A syringe pump's clamp is pulled down by a compression spring round a sliding post under the deck. This part, at the post's foot, carries the spring's lower end and stops the lift. Each pump has two clamps: 600 a year.

- Depths are from the deck's top.
- Post: stainless, 7.94 mm across. Its shank ends at 54.5 with the clamp fully down. Below that is an M5 x 0.8 stud, 7 long, relieved for the first 1.6.
- Spring: 12.4 outside, 10.6 inside, 101.5 free, 0.229 N/mm, solid at about 16.7. Its top rests at 2.9.
- Stop: the lower end of a plastic guide, bore 8, outside 10, at 7.4.
- Room: the base lies at 76.2. Near it, nuts leave a circle of 15.3 round the post, which also turns.
- Lifting may take 20 N at most, about 0.7 N of it the clamp's weight. Picking up the 2.9 kg pump by one clamp puts 28 N on the post.
- Fitted from below; spilled liquid may drip on it.

The spring needs room left when the lift stops, so its seat must hang well below the stop face. A sleeve 18.5 mm long does this. At the stop the spring is still 7.4 + 18.5 - 2.9 = 23.0 mm long, clear of solid, and pushes with 0.229 x 78.5 = 18 N. With the clamp down, the part ends at 54.5 + 18.5 + 2 = 75.0 mm, 1.2 mm above the base.

The sleeve is 10 mm across. It centres the coils with 0.3 mm of play all round, and its top meets the guide's end.

The foot is a hexagon 12.7 mm across flats and 2 mm thick. It supports the whole 12.4 mm spring and takes a spanner from below. Its corners measure 14.7 mm, so it turns within the 15.3 mm circle.

The part is turned from brass hexagon bar, so the flats need no milling. Brass doesn't rust from drips or seize on the stainless stud. The M5 thread is tapped 8.5 mm deep, so the post's shoulder seats before the 7 mm stud bottoms.

The model, in CadQuery:

```python
"""Spring seat, from the middle of the sleeve's top, where the post's shank ends; z points up."""

import math

import cadquery as cq

EDGE = 0.3
STUD_D = 5
STUD_TAP_DEEP, STUD_DRILL, STUD_DRILL_DEEP = 8.5, 4.2, 11
SLEEVE_D, SLEEVE_L, SEAT_FLATS, SEAT_T = 10, 18.5, 12.7, 2  # the spring's lower seat is also the lift's stop

sleeve = cq.Workplane("XY").circle(SLEEVE_D / 2).extrude(-SLEEVE_L).faces(">Z").edges().chamfer(EDGE)
seat = (
    cq.Workplane("XY", origin=(0, 0, -SLEEVE_L))
    .polygon(6, SEAT_FLATS / math.cos(math.pi / 6))
    .extrude(-SEAT_T)
    .union(sleeve)
)
seat = seat.cut(cq.Workplane("XY").circle(STUD_D / 2).extrude(-STUD_TAP_DEEP))
seat = seat.cut(cq.Workplane("XY").circle(STUD_DRILL / 2).extrude(-STUD_DRILL_DEEP))

result = seat
```
